This is the upper half of a roughness tester's body, for dusty shops. In mm, x runs from the nose, y from the middle, z from the work. The lower half, 158 x 61, ends at a seam rising from z=19 to 31, with a 1 x 1.5 lip; at the nose it steps up to z=21, 19 wide, over the pickup's notch. Its M2.5 screws enter at z=34, (22, ±7) and (146, ±15.5), in melted-in inserts 3.5 across and 5 long. An 83 x 54.6 touch display centres on x=68.7, glass at z=49.9 under a 0.3 seal; 88 of its diagonal must show, centred on x=67. Its tray screws to z=45.4 at (24.3, ±22.5) and (113, ±15.5), the board to z=42 at (22, ±15), (113, ±23) and (146, ±8), both with 2.2 tapping screws. Three keys, 14.2 square, stand at x=124.1, y=0 and ±18, from 16.6 flanges at z=49.2 to z=52.3. A Micro-USB mouth faces back at x=154.7, z=43.3; plug grips need 12 x 9. A 30 x 5.2 badge goes at x=25.7. Yearly: 1,500.

Screen and board hang from this half, at two levels. Moulding it in PC-ABS gives every boss and opening in one shot. The mould parts up and down; only the charging port faces sideways and needs a slide.

The walls are 2.4 mm thick. Over the display the top thins to a 1.8 mm rim, above a pocket that locates the module with 0.15 mm of play all round. The window tapers to 73.7 x 49.7 mm, which shows 88.9 mm of diagonal.

The key holes narrow from 15 to 14.7 mm, so the keys slide freely and their 16.6 mm flanges can't pass. 

Ribs across the top at x = 22, 113 and 146 tie the rows of bosses together. Round the port a 12 x 9 mm recess leaves about 1.4 mm of wall, so that a plug's grip doesn't stop it short. A rebate along the seam takes the lip with 0.1 mm of play at its side.

The holes for the case screws' inserts are too wide as drawn. They measure 3.5 mm at the mouth and 3.4 mm at a depth of 5 mm, so the 3.5 mm inserts have hardly any plastic to melt into and would pull out. The holes must start at 3.2 mm, with INSERT_OVER at 0.7; the 7 mm posts have the wall for it.

The model, in CadQuery:

```python
"""Upper shell."""

import math
import cadquery as cq

LENGTH, HEIGHT = 158, 52
WALL = 2.4  # both shells
DRAFT, RIB_DRAFT, REAR_LEAN = 1, 0.5, 4
TOP_HALF = 30
BAND_HALF = 30.5
NOSE_HALF, NOSE_TOP, SLOPE = 13.2, 23.8, 56  # flat of the nose, and the slope above it
FACET_Z, FACET_TURN, FACET_LEAN = 18.7, 21, 16
BROW_R = 5
CREASE_R = 2
EDGE_R = 1.2
SEAM = [(-8, 18.2), (6.5, 19.1), (35, 21.3), (57, 23.5), (80, 26.5), (102, 29.4), (120, 30.7), (140, 31), (166, 31)]
BRIDGE = [(-12.5, 17.5), (12.5, 17.5), (9.5, 21), (-9.5, 21)]  # the seam passes over the notch
LIP_X, LIP_T, LIP_H, LIP_PLAY = 14, 1, 1.5, 0.1  # lap of the shells
FLUTE_R, FLUTE_PITCH, FLUTE_DEEP, FLUTE_END = 0.7, 2.7, 0.3, 155
FLUTE_STARTS = [146] * 7 + [145, 143, 140.5] + [138.5] * 9  # from the near side
WINDOW_X, WINDOW_L, WINDOW_W, WINDOW_BEVEL = 67, 74.5, 50.5, 12
BADGE_X = 25.7
BADGE_L = 5.2
BADGE_W = 30
BADGE_R = 0.5
BADGE_SINK = 0.2
BADGE_GAP = 0.2
KEY_X = 124.1
KEY_PITCH = 18
KEY_HOLE = 15
KEY_HOLE_R = 1.3
KEY_HOLE_BEVEL = 4
ROOM_TOP = 16
INSIDE_R, ROOT_R, STEP_R = 1, 0.5, 0.3  # inside corners, the roots of ribs and bosses, and shallow steps
CASE_SCREWS = [(22, -7), (22, 7), (146, -15.5), (146, 15.5)]
PILLAR_TOP = 34
POST_D = 7
CASE_THREAD = 2.5
INSERT_OVER = 1
BOSS_D = 4.6
PILOT_D = 1.8
BOSS_FLOOR = 1.6
RIB_T = 1.2
BRACE_XS, BRACE_Z, TIE_Z = (22, 113, 135, 146), 46.5, 37  # ribs of the upper shell
DISPLAY_X, DISPLAY_L, DISPLAY_W, DISPLAY_T = 68.7, 83, 54.6, 3.4  # 3.5 inch module
BEZEL_T, DISPLAY_PLAY = 1.8, 0.15  # rim over the display, and the pocket that locates it
GASKET_FITTED = 0.32
CUSHION_FITTED = 1.1
DISPLAY_Z = HEIGHT - BEZEL_T - GASKET_FITTED - DISPLAY_T
TRAY_T = 1
TRAY_Z = DISPLAY_Z - CUSHION_FITTED - TRAY_T
TRAY_SCREWS = [(24.3, -22.5), (24.3, 22.5), (113, -15.5), (113, 15.5)]  # in its ears
USB_X = 154.7
USB_W = 7.5
USB_H = 2.5
BOARD_TOP = 42
BOARD_SCREWS = [(x, s * y) for x, y in ((22, 15), (113, 23), (146, 8)) for s in (-1, 1)]  # they hang it under the top
USB_GAP, USB_WALL, USB_GRIP = 1, 1.4, (12, 9)  # port, and room for the plug's grip
USB_Z = BOARD_TOP + USB_H / 2


def tan(degrees):
    return math.tan(math.radians(degrees))


def both(half):
    return -half, half


def block(x, y, z):
    """A box between two limits on each axis."""
    middle = (sum(x) / 2, sum(y) / 2, sum(z) / 2)
    return cq.Workplane("XY", origin=middle).box(x[1] - x[0], y[1] - y[0], z[1] - z[0])


def rounded(length, width, radius):
    return cq.Sketch().rect(length, width).vertices().fillet(radius)


def post(d, x, y, z, taper=-RIB_DRAFT):
    """A drafted round boss or cored hole that has its diameter at z[0]."""
    high = z[1] - z[0]
    return cq.Solid.makeCone(d / 2, d / 2 - high * tan(taper), high, cq.Vector(x, y, z[0]))


def faceted(faces, inset):
    """What lies behind all of these faces (point, outward direction) and their mirror images."""
    form = block((-10, LENGTH + 10), both(BAND_HALF + 10), (-10, HEIGHT + 10))
    for (x, y, z), (a, b, c) in faces:
        for side in (1, -1) if b else (1,):
            plane = cq.Plane(origin=(x, side * y, z), normal=(a, side * b, c))
            form = form.cut(cq.Workplane(plane).workplane(offset=-inset).rect(500, 500).extrude(300))
    return form


def creases(form):
    """The edges between the flat faces of the nose."""
    nose = form.faces("%PLANE").filter(lambda face: face.normalAt().x < -0.5).vals()
    return [
        edge
        for k, a in enumerate(nose)
        for b in nose[k + 1:]
        for edge in a.Edges()
        if any(edge.isSame(other) for other in b.Edges())
    ]


def upper_form(inset):
    """The upper shell as a solid, with all its faces but the bottom moved in by the inset."""
    facet = (-1, tan(FACET_TURN), tan(FACET_LEAN) / math.cos(math.radians(FACET_TURN)))
    form = faceted([((0, 0, HEIGHT), (0, 0, 1)),
                    ((0, 0, ROOM_TOP - 1.5 * inset), (0, 0, -1)),
                    ((0, TOP_HALF, HEIGHT), (0, 1, tan(DRAFT))),
                    ((LENGTH, 0, SEAM[-1][1]), (1, 0, tan(REAR_LEAN))),
                    ((0, 0, FACET_Z), (-1, 0, tan(DRAFT))),
                    ((0, 0, NOSE_TOP), (-tan(SLOPE), 0, 1)),
                    ((0, NOSE_HALF, FACET_Z), facet)], inset)
    form = form.faces(">Z").edges("<X").fillet(BROW_R - inset)
    form = form.newObject(creases(form)).fillet(CREASE_R)
    if inset in (0, WALL):
        form = form.faces("<Y or >Y or >X").edges("not <Z").fillet(INSIDE_R if inset else EDGE_R)
    return form


def under_seam(lift=0):
    """All that lies below the seam, raised by lift."""
    room = (
        cq.Workplane("XZ")
        .spline([(x, z + lift) for x, z in SEAM])
        .lineTo(SEAM[-1][0], -10)
        .lineTo(SEAM[0][0], -10)
        .close()
        .extrude(BAND_HALF + 10, both=True)
    )
    if not lift:
        room = room.union(cq.Workplane("YZ").polyline(BRIDGE).close().extrude(WALL + 1, both=True))
    return room


def lip_ring(outer, inner, low, high):
    """The lap of the two shells along the sides and the rear."""
    return (
        block((LIP_X, LENGTH - WALL + outer), both(BAND_HALF - WALL + outer), (0, HEIGHT))
        .intersect(under_seam(high))
        .edges("not (<Z or <X)")
        .fillet(ROOT_R)
        .cut(block((0, LENGTH - WALL + inner), both(BAND_HALF - WALL + inner), (0, HEIGHT)))
        .cut(under_seam(low))
    )


def usb_port(reach):
    grown = reach * tan(DRAFT)

    def opening(x, wide, high):
        """It has its sizes at x and widens outward."""
        mouth = rounded(wide + 2 * grown, high + 2 * grown, INSIDE_R + grown)
        return cq.Workplane("YZ", origin=(x + reach, 0, USB_Z)).placeSketch(mouth).extrude(-reach, taper=DRAFT)

    grip = opening(USB_X + USB_WALL, *USB_GRIP).faces("<X").edges().fillet(STEP_R)
    return grip.union(opening(USB_X - 1, USB_W + USB_GAP, USB_H + USB_GAP))


def rib_section(plane, origin, z):
    """The section of a drafted rib, from its tip at z[0] to its root at z[1]."""
    tip = RIB_T / 2
    root = tip + (z[1] - z[0]) * tan(RIB_DRAFT)
    points = [(-tip, z[0]), (tip, z[0]), (root, z[1]), (-root, z[1])]
    return cq.Workplane(plane, origin=origin).polyline(points).close()


def flute(x, y, z, length):
    """What a round-bottomed groove takes away, along x from its start."""
    r, k = FLUTE_R, FLUTE_R * math.sqrt(0.5)
    return (
        cq.Workplane("XY", origin=(x, y, z))
        .moveTo(0, 0)
        .threePointArc((r - k, k), (r, r))
        .lineTo(length - r, r)
        .threePointArc((length - r + k, k), (length, 0))
        .close()
        .revolve(360, (0, 0, 0), (1, 0, 0))
    )


def display_pocket():
    deep = WALL + INSIDE_R - BEZEL_T
    grown = DISPLAY_PLAY + deep * tan(DRAFT)
    return (
        cq.Workplane("XY", origin=(DISPLAY_X, 0, HEIGHT - WALL - INSIDE_R))
        .rect(DISPLAY_L + 2 * grown, DISPLAY_W + 2 * grown)
        .extrude(deep, taper=DRAFT)
        .faces(">Z")
        .edges()
        .fillet(STEP_R)
    )


def upper_works():
    """Posts and bosses under the top, with the ribs that tie them to each other and to the walls."""
    works = cq.Workplane("XY")
    for x in BRACE_XS:
        works = works.union(rib_section("XZ", (x, 0, 0), (BRACE_Z, HEIGHT)).extrude(BAND_HALF, both=True))
    for x, y in CASE_SCREWS:
        works = works.union(post(POST_D, x, y, (PILLAR_TOP, HEIGHT)))
        wall = 0 if x < LENGTH / 2 else LENGTH
        works = works.union(rib_section("YZ", (x, y, 0), (TIE_Z, HEIGHT)).extrude(wall - x))
    for places, z in ((TRAY_SCREWS, TRAY_Z + TRAY_T), (BOARD_SCREWS, BOARD_TOP)):
        for x, y in places:
            works = works.union(post(BOSS_D, x, y, (z, HEIGHT)))
    return works.intersect(upper_form(WALL / 2))


shell = upper_form(0).cut(upper_form(WALL))
works = upper_works()

# round the roots, which are the edges that neither the shell nor the works had before
old_edges = cq.Compound.makeCompound(shell.edges().vals() + works.edges().vals())


def is_root(edge):
    middle = cq.Vertex.makeVertex(*edge.positionAt(0.5).toTuple())
    return middle.distance(old_edges) > 0.001


shell = shell.union(works).edges().filter(is_root).fillet(ROOT_R)

shell = shell.cut(under_seam())
shell = shell.cut(lip_ring(LIP_T + LIP_PLAY, -1, -1, LIP_H + 2 * LIP_PLAY))
for x, y in CASE_SCREWS:
    shell = shell.cut(post(CASE_THREAD + INSERT_OVER, x, y, (PILLAR_TOP, HEIGHT - BADGE_SINK - BOSS_FLOOR), RIB_DRAFT))
for places, z in ((TRAY_SCREWS, TRAY_Z + TRAY_T), (BOARD_SCREWS, BOARD_TOP)):
    for x, y in places:
        shell = shell.cut(post(PILOT_D, x, y, (z, HEIGHT - BOSS_FLOOR), RIB_DRAFT))

window = (
    cq.Workplane("XY", origin=(WINDOW_X, 0, HEIGHT))
    .rect(WINDOW_L, WINDOW_W)
    .extrude(-WALL, taper=WINDOW_BEVEL)
)
badge = (
    cq.Workplane("XY", origin=(BADGE_X, 0, HEIGHT - BADGE_SINK))
    .rect(BADGE_L + 2 * BADGE_GAP, BADGE_W + 2 * BADGE_GAP)
    .extrude(BADGE_SINK)
    .edges("|Z")
    .fillet(BADGE_R + BADGE_GAP)
)
shell = shell.cut(window).cut(display_pocket()).cut(badge)
for k in (-1, 0, 1):
    key = (
        cq.Workplane("XY", origin=(KEY_X, k * KEY_PITCH, HEIGHT))
        .placeSketch(rounded(KEY_HOLE, KEY_HOLE, KEY_HOLE_R))
        .extrude(-WALL, taper=KEY_HOLE_BEVEL)
    )
    shell = shell.cut(key)
for k, x in enumerate(FLUTE_STARTS):
    y = (k - len(FLUTE_STARTS) // 2) * FLUTE_PITCH
    shell = shell.cut(flute(x, y, HEIGHT + FLUTE_R - FLUTE_DEEP, FLUTE_END - x))
shell = shell.cut(usb_port(2 * WALL))

result = shell
```
